- Lets the palm open the throttle of an air hammer by pushing on the grip.
- All positions from the pivot, an 8 mm cross pin. The grip is 28 mm thick and its top lies 15 mm above the pivot. It ends 119 mm ahead of the pivot and 42 mm behind it; seen from the side, its top corners are rounded there with radii of 22 and 48 mm.
- A slot 8 mm wide runs along the grip, with its floor 13 mm below the pivot.
- Throttle pin: 5 mm diameter, upright, 110 mm ahead of the pivot. At rest its head stands 3.8 mm above the slot's floor. It must go down 3.7 mm and resists with 36 N.
- The palm pushes about 40 mm ahead of the pivot, up to 250 N; the throttle pin must not take the excess.
- Gloves, rain, concrete grit. Grit in the slot must never hold the throttle open.
- Yearly need: 3,000.

The palm wants a broad surface and the slot a thin one, so the lever is a 19 mm wide rounded pad on a 6 mm web. At 3,000 a year it is drop-forged in C45, lying flat. The web has 2 mm of play in the slot and can stay as forged.

Only the underside is milled and the eye drilled, 8.3 mm for the 8 mm pin. The underside slopes so that the toe, 118 mm out, starts 4 mm above the slot's floor. It lands there after 2 degrees, when the throttle pin has moved 3.7 mm, and takes the excess force.

Under 250 N the web alone, about 30 mm high at the palm, sees some 7 MPa.

Behind the pivot the lever moves down on release, so grit there could hold it open. The web is arched up to 10 mm clear of the floor at that place.

The pad ends above the pivot, and only the 6 mm web is carried on behind it. Over the grip's rounded back a pad would stand less than 2 mm off and open only 0.8 mm more when pressed, so a 2 mm grain caught there would hold the throttle open. If the lever is lifted, the web's tail stops it on the slot's floor after some 8 degrees.

Toughening to 35 HRC resists wear at the pin, and the surface is blackened.

The model, in CadQuery:

```python
"""Palm lever."""

import cadquery as cq

DRAFT = 7
PAD_W, PAD_EDGE_R, WEB_T, WEB_ROOT_R = 19, 4, 6, 1.5
TOE, HEEL = (-118, -9), (0, -11.5)  # ends of the milled underside; the toe stops on the floor of the slot
ARCH = [(HEEL[0], -13.5), (10, -3, 5), (29, -3, 5), (35, -8)]  # behind the pivot: too far from that floor for grit to hold the lever down
TAIL = [(-10, -13.5), *ARCH, (38.5, -3.5), (14, 10, 20), (-10, 10)]  # the web behind the pivot; it stops a lifted lever
LEVER = [(TOE[0], -11), (0, -12.5), (0, 23.9, 12), (-109, 31.5, 17), (-112, 12, 4), (-117, 6, 10)]  # ends above the pivot: grit under a pad behind it would hold the lever down
LEVER_RECESS = [(-130, -25), (46, -25), (25, 15, 50), (-101, 24, 12), (-108, 16, 3), (-130, 16)]
LEVER_EYE_D = 8.3
UNDERSIDE_SLOPE = (HEEL[1] - TOE[1]) / (HEEL[0] - TOE[0])


def outline(corners):
    """A face through corners (x, y), or (x, y, radius) where they are rounded."""
    sketch = cq.Sketch().polygon([corner[:2] for corner in [*corners, corners[0]]])
    for x, y, radius in (corner for corner in corners if len(corner) == 3):
        corner = cq.selectors.NearestToPointSelector((x, y, 0))
        sketch = sketch.reset().vertices(corner).fillet(radius)
    return sketch.reset()


def die_half(face, depth, edge_r, above):
    """What one die forms in front of the XZ plane: drafted, its edges rounded above a height."""
    return (
        cq.Workplane("XZ")
        .placeSketch(face)
        .extrude(depth, taper=DRAFT)
        .faces("<Y")
        .edges()
        .filter(lambda e: e.Center().z > above)
        .fillet(edge_r)
    )


def lever_forging():
    recess = die_half(outline(LEVER_RECESS), (PAD_W - WEB_T) / 2 + 1, WEB_ROOT_R, -20)
    recess = recess.translate((0, PAD_W / 2 + 1, 0))
    tail = cq.Workplane("XZ").placeSketch(outline(TAIL)).extrude(WEB_T / 2, taper=DRAFT)
    return (
        die_half(outline(LEVER), PAD_W / 2, PAD_EDGE_R, 0)
        .cut(recess.mirror("XZ"))
        .union(tail)
        .mirror("XZ", union=True)
    )


underside = cq.Plane(
    origin=(TOE[0], 0, TOE[1]),
    xDir=(1, 0, UNDERSIDE_SLOPE),
    normal=(-UNDERSIDE_SLOPE, 0, 1),
)
milled = cq.Workplane(underside).rect(400, 2 * PAD_W).extrude(-20)
eye = cq.Workplane("XZ").circle(LEVER_EYE_D / 2).extrude(PAD_W, both=True)

result = lever_forging().cut(milled).cut(eye)
```
